The face of a control unit needs a printed-looking front layer round its keys and displays. Positions are sideways from the middle/up from the front edge, in mm.

- Case face: 158 x 108, flat over about 151 x 101 inside its rounded edges.
- 26 round keys, 7 across, stand 2 above the face: eleven at height 17, from -60 to 60 every 12; -18, 0 and 18/31; -44 and 62, each at 37, 48, 63 and 74; -16/58, 16/58, 26/78, 26/89.
- Display windows in the case, corner radius 1: four of 11 x 16.4 at -60/43, -60/68, 46/43, 46/68; one of 38 x 16.4 at -8/83.
- Keys must move freely and stay proud of it.
- It is bonded on, and meets fingers and wiping. 2,000 a year.

A thin flat layer with many openings is a job for film and a steel-rule die, which cuts the outline, keys and windows in one stroke. PET stands up to fingers and wiping.

At 0.5 mm it is stiff enough to lay down without creases, and the keys still stand 1.5 mm above it.

The outline is 144 x 94 mm with 3 mm corners, centred at height 54. That keeps it about 3.5 mm inside the flat part of the face, so no edge lifts where the case rounds off.

Key holes are 7.6 mm, leaving 0.3 mm round each 7 mm key. The five windows repeat the case's openings exactly, so the displays stay uncovered.

The part in build123d (millimetres):

```python
"""Overlay."""

import math
from build123d import *

PANEL, PANEL_T, PANEL_Y = (144, 94), 0.5, 54
KEY_D = 7
KEYS = [(12 * k, 17) for k in range(-5, 6)] + [(x, 31) for x in (-18, 0, 18)] + [(x, y) for x in (-44, 62) for y in (37, 48, 63, 74)] + [(-16, 58), (16, 58), (26, 78), (26, 89)]  # all keys of one size
DIGIT = (13, 19.4)
DIGITS = [(x, y) for x in (-60, 46) for y in (43, 68)] + [(x, 83) for x in (-21.5, -8, 5.5)]


def upward(face):
    return face if face.normal_at().Z > 0 else -face


def outline(corners):
    """A closed sketch through corners (x, y) or (x, y, radius)."""
    turns = []
    for before, here, after in zip(corners[-1:] + corners[:-1], corners, corners[1:] + corners[:1]):
        p, r = Vector(here[:2]), here[2] if len(here) > 2 else 0
        a, b = (Vector(before[:2]) - p).normalized(), (Vector(after[:2]) - p).normalized()
        half = math.radians(a.get_angle(b)) / 2
        turns.append((p + a * (r / math.tan(half)), p + (a + b).normalized() * (r / math.sin(half) - r), p + b * (r / math.tan(half))) if r else (p,))
    edges = []
    for turn, following in zip(turns, turns[1:] + turns[:1]):
        if len(turn) == 3:
            edges.append(Edge.make_three_point_arc(*turn))
        if (following[0] - turn[-1]).length > 1e-6:
            edges.append(Edge.make_line(turn[-1], following[0]))
    return upward(Face(Wire(edges)))


def oblong(x0, x1, y0, y1, r=0):
    return outline([(x0, y0, r), (x1, y0, r), (x1, y1, r), (x0, y1, r)])


def centred(size, at=(0, 0), r=0):
    return oblong(at[0] - size[0] / 2, at[0] + size[0] / 2, at[1] - size[1] / 2, at[1] + size[1] / 2, r)


WINDOWS = [centred((DIGIT[0] - 2, DIGIT[1] - 3), at, 1) for at in DIGITS[:4]] + [centred((DIGITS[-1][0] - DIGITS[4][0] + DIGIT[0] - 2, DIGIT[1] - 3), DIGITS[5], 1)]

with BuildPart() as overlay:
    with BuildSketch():
        add(centred(PANEL, (0, PANEL_Y), 3))
        add(WINDOWS, mode=Mode.SUBTRACT)
        with Locations(*KEYS):
            Circle(KEY_D / 2 + 0.3, mode=Mode.SUBTRACT)
    extrude(amount=PANEL_T)

result = overlay.part
```
